Small gear for the shaft of a brushless servo motor.
- Shaft: 2 mm, with a light knurl 2.02 mm over the crests on its last 1.5 mm. The end stands 1.5 mm above the gearbox deck (z = 0).
- Mating wheel: 45 teeth, module 0.3, 20°, shift -0.4, teeth from z = 0.2 to 1.2, axis 8.4 mm away, turning 45/11 slower.
- Duty: 28,600 rpm, 17 mN m at stall, frequent reversals, greased.
- It turns in a fixed chamber 6 mm across, with a ceiling at z = 2.0.
- Fitted by hand with a small press. The shop has no reamer under 2 mm.
- Yearly need: 3,000.

The ratio gives eleven teeth. So few on a 2 mm shaft leave little metal, so they are shifted by +0.4: the root grows to 2.79 mm, which leaves just under 0.4 mm around the bore. Over the tips it is 4.14 mm, well inside the chamber.

Load is low, 17 mN m / 1.65 mm = 10 N at the teeth, so free-cutting brass will do. It is also soft enough for the knurl's crests to bite, which carries the reversals without a key or glue. The bore is reamed to 2.00 mm, the smallest size the shop can ream.

The gear is 1.5 mm long, the same as the knurl. It covers the wheel's 1 mm teeth with 0.2 mm to spare below and 0.3 mm above, so small errors in how far it is pressed don't matter. Edges are broken by 0.1 mm. It is turned, reamed and then hobbed.

CAD program (build123d, mm):

```python
"""Motor pinion."""

import math
from typing import NamedTuple
from build123d import *

class Stage(NamedTuple):
    module: float
    pinion: int
    wheel: int
    width: float
    pressure_angle: float
    shift: float  # in modules: plus on the pinion, minus on the wheel

    @property
    def centres(self):
        return self.module * (self.pinion + self.wheel) / 2

    @property
    def ratio(self):
        return self.wheel / self.pinion


STAGE_1 = Stage(0.3, 11, 45, 1, 20, 0.4)
PINION_THINNING = 0.03
TOOTH_CHAMFER = 0.1
PIN_D = 2
MOTOR_PINION_L = 1.5


def tip_d(module, count, shift):
    return module * (count + 2 + 2 * shift)


def pinion_d(stage):
    return tip_d(stage.module, stage.pinion, stage.shift)


def tooth_gaps(module, count, pressure_angle, shift, thinning):
    """The spaces between involute teeth. One tooth stands on +X."""
    outer = tip_d(module, count, shift) / 2 + 0.01
    inner = tip_d(module, count, shift) / 2 - 2.25 * module
    pressure = math.radians(pressure_angle)
    base = module * count / 2 * math.cos(pressure)

    def flank(radius, side):
        roll = math.acos(min(base / radius, 1))
        half_tooth = (math.pi / 2 + 2 * shift * math.tan(pressure) - thinning / module) / count + math.tan(pressure) - pressure - math.tan(roll) + roll
        turn = side * (math.pi / count - half_tooth)
        return radius * math.cos(turn), radius * math.sin(turn)

    start = max(base, inner)
    radii = [start + (outer - start) * (k / 4) ** 1.5 for k in range(5)]
    with BuildSketch() as gap:
        with BuildLine():
            ThreePointArc(flank(inner, -1), (inner, 0), flank(inner, 1))
            ThreePointArc(flank(outer, -1), (outer + module / 4, 0), flank(outer, 1))
            for side in (1, -1):
                Spline(*[flank(radius, side) for radius in radii])
                if inner < base:
                    Line(flank(inner, side), flank(base, side))
        make_face()
    with BuildSketch() as gaps:
        with PolarLocations(0, count, start_angle=180 / count):
            add(gap.sketch)
    return gaps.sketch


def pinion_gaps(stage):
    return tooth_gaps(stage.module, stage.pinion, stage.pressure_angle, stage.shift, PINION_THINNING)


def half_section(*points):
    """A turned piece's section, from (diameter, height) points."""
    with BuildSketch(Plane.XZ) as section:
        Polygon(*[(d / 2, z) for d, z in points], align=None)
    return section.sketch


def rim(d, z0, z1, edge=TOOTH_CHAMFER):
    """Section points of a diameter with both its edges broken."""
    return [(d - 2 * edge, z0), (d, z0 + edge), (d, z1 - edge), (d - 2 * edge, z1)]


def bore_profile(d, height, edge=TOOTH_CHAMFER):
    return [(d + 2 * edge, height), (d, height - edge), (d, edge), (d + 2 * edge, 0)]


MOTOR_PINION_PROFILE = rim(pinion_d(STAGE_1), 0, MOTOR_PINION_L)
stage = STAGE_1
profile = MOTOR_PINION_PROFILE
bore = PIN_D

length = profile[-1][1]
with BuildPart() as gear:
    revolve(half_section(*profile, *bore_profile(bore, length)), Axis.Z)
    extrude(pinion_gaps(stage), amount=length, mode=Mode.SUBTRACT)

result = gear.part
```
